Over each drive wheel of a low robot, a horizontal support ties the side wall to the plastic covers and carries the cables that pass there. There is one on each side: 600 a year.

Datum: the robot's centre line, the drive wheels' axle and the wall's top.
- Wall: 8 mm thick, its middle at 266 mm, with M4 threads in its top at 0 and 170 mm each way.
- Cover studs, fixed by M4 screws from below: 170 mm each way, at 300 mm.
- Posts with M4 studs for a plate above: 200 mm each way, at 276 mm.
- End covers hang from M4 screws 215 mm each way, at 360 mm.
- The outer cover's inside is at 369 mm.
- Cables run lengthwise 12 to 24 mm below, at 342 mm, and must be tied up at four places, 40 and 110 mm each way.
- Someone may lean on the outer edge with 100 N.

Everything this support meets lies at one height, so a flat plate does it without a bend: 3 mm S235, laser-cut, tapped and zinc plated. It is 464 mm long and reaches from 256 to 366 mm, which leaves 3 mm to the outer cover.

Two windows, 136 x 64 mm, leave a rail 20 mm wide along the outer edge. Cable ties go round this rail and hold the cables beneath it, so no separate clips are needed. All four tie positions fall within the windows.

The narrow places are this rail and the strip between the windows, which is also 20 mm wide and has to be tested. With 100 N in the middle of a 136 mm span, taken as simply supported, the rail bends with 100 x 136 / 4 = 3,400 N mm. Its section of 20 x 3² / 6 = 30 mm³ sees 113 MPa, about half of yield.

The post holes are tapped M4; all others are 4.5 mm clearance holes, which let the covers be lined up before tightening.

The part in FreeCAD (millimetres):

```python
"""Fender."""

import math
import FreeCAD as App
import Part
from FreeCAD import Vector

SKIN_T = 3  # formed ABS
FENDER_STUD = (170, 300)
NOSE_X, NOSE_R, NOSE_W, NOSE_CORNER_R = 466, 596, 738, 134  # the black end covers
LEG_DRAFT = 1.5
BLOCK_T = 15
LEG_BLOCK_X = 215
WALL_T = 8
SHEET_T = 3
FRAME_Y = 270
FENDER_L, FENDER_Y0, FENDER_Y1, FENDER_RAIL, FENDER_SCREWS = 464, 256, 366, 20, (-170, 0, 170)
FENDER_POST = (200, 276)
FREE = {3: 3.4, 4: 4.5, 5: 5.5, 6: 6.6, 8: 9}  # clearance holes
SIDES = (1, -1)  # left, right


def holes(points, d):
    """Round holes through the sheet."""
    return [Part.makeCylinder(d / 2, SHEET_T, Vector(x, y, 0)) for x, y in points]


def rounded_plate(at, length, width, r):
    """Sheet-thick plate with rounded corners, centred on a point."""
    x, y = at
    plate = Part.makeBox(length, width, SHEET_T, Vector(x - length / 2, y - width / 2, 0))
    corners = [e for e in plate.Edges if abs(e.CenterOfMass.z - SHEET_T / 2) < 1e-6]
    return plate.makeFillet(r, corners)


def corner_of(length, width, end_r, corner_r):
    """Centre of a plan's corner, and the angle at which the corner meets the end arc."""
    y, end_x = width / 2 - corner_r, length / 2 - end_r
    x = end_x + math.sqrt((end_r - corner_r) ** 2 - y ** 2)
    return x, y, math.degrees(math.atan2(y, x - end_x))


NOSE_CORNER = corner_of(2 * NOSE_X, NOSE_W, NOSE_R, NOSE_CORNER_R)


def leg_y(x, inset):
    """Half width over an end cover's legs, which spread for draft."""
    return NOSE_CORNER[1] + (NOSE_CORNER_R - inset) / math.cos(math.radians(LEG_DRAFT)) + (NOSE_CORNER[0] - x) * math.tan(math.radians(LEG_DRAFT))


LEG_BLOCK_Y = leg_y(LEG_BLOCK_X, SKIN_T + BLOCK_T / 2)
SIDE_WALL_Y = FRAME_Y - WALL_T / 2
FENDER_STUD_SPOTS, FENDER_POST_SPOTS = [[(k * x, y) for k in SIDES] for x, y in (FENDER_STUD, FENDER_POST)]

fender = rounded_plate((0, (FENDER_Y0 + FENDER_Y1) / 2), FENDER_L, FENDER_Y1 - FENDER_Y0, 5)
cuts = [rounded_plate((k * 78, FENDER_Y1 - FENDER_RAIL - 32), 136, 64, 15) for k in SIDES]
cuts += holes([(x, SIDE_WALL_Y) for x in FENDER_SCREWS] + [(k * LEG_BLOCK_X, LEG_BLOCK_Y) for k in SIDES] + FENDER_STUD_SPOTS, FREE[4])
cuts += holes(FENDER_POST_SPOTS, 4)
fender = fender.cut(cuts)

result = fender
Part.show(result)
```
